- Sits between the end of a bicycle hub's axle assembly and the fork, and stops the wheel from slipping or turning in the dropout.
- Measured from its seat, a flat aluminium face (z = 0) about 18 mm across.
- Centred on a step 11.9 mm across and 1.1 mm high, with a 0.25 mm radius at its foot. The step is 6061-T6, ductile enough for its rim to be spread by 5%. The washer must not come off it.
- Dropout: flat face at z = 1.4, 21 mm across, aluminium or steel, with a 9 mm slot.
- Clamped at 4 to 7 kN; must bite at the lower force.
- Outdoors, wet, with road salt.
- Two per hub, 40,000 a year.

Biting at 4 kN calls for very little crest area and a hard material. I use stainless 420, hardened after forming, with 72 radial teeth. At the rim the pitch is 0.80 mm and each 105° groove is 0.78 mm wide, which leaves crests 0.02 mm across. Together they come to about 3 mm². A fifth of that lies over the dropout's slot, so 4 kN presses the other 2.4 mm² in at some 1,700 MPa. The grooves get shallower toward the centre, which keeps the crests sharp over their whole length.

Forty thousand a year pays for press tools: the ring is pierced and blanked in one stroke, then coined. Shallow teeth with open flanks fill well in coining.

The 12 mm bore is a slip fit on the step, so it needs no grinding. Its outer edge is countersunk to 12.8 mm at 60°, and the step's rim is staked into it, below the teeth. A 0.3 mm chamfer at the back clears the radius at the step's foot, so the washer lies flat.

CAD program (CadQuery, mm):

```python
"""Grip washer."""

from math import radians, tan
import cadquery as cq

WASHER_D = 18.4
WASHER_T = 1.4
WASHER_EDGE = 0.4
WASHER_BORE = 12
WASHER_CHAMFER = 0.3  # clears the radius at the foot of the step
SINK_D = 12.8  # countersink for the step's staked rim
SINK_ANGLE = 60
TEETH = 72
TOOTH_H = 0.3
TOOTH_ANGLE = 105  # leaves sharp crests, which bite the dropout

half = 2 * TOOTH_H * tan(radians(TOOTH_ANGLE / 2))
washer = (
    cq.Workplane("XY")
    .circle(WASHER_D / 2)
    .extrude(WASHER_T)
    .faces(">Z")
    .edges()
    .fillet(WASHER_EDGE)
    .faces(">Z")
    .workplane()
    .cskHole(WASHER_BORE, SINK_D, SINK_ANGLE)
    .faces("<Z")
    .edges(cq.selectors.RadiusNthSelector(0))
    .chamfer(WASHER_CHAMFER)
)

# Teeth; the grooves get shallower toward the centre
profile = (
    cq.Workplane("YZ", origin=(WASHER_D / 2, 0, WASHER_T))
    .polyline([(0, -TOOTH_H), (half, TOOTH_H), (-half, TOOTH_H)])
    .close()
)
groove = cq.Solid.extrudeLinear(
    cq.Face.makeFromWires(profile.val()),
    cq.Vector(-WASHER_D / 4, 0, TOOTH_H / 2),
)
grooves = (
    cq.Workplane("XY")
    .polarArray(0, 0, 360, TEETH)
    .eachpoint(lambda loc: groove.moved(loc))
)

result = washer.cut(grooves)
```
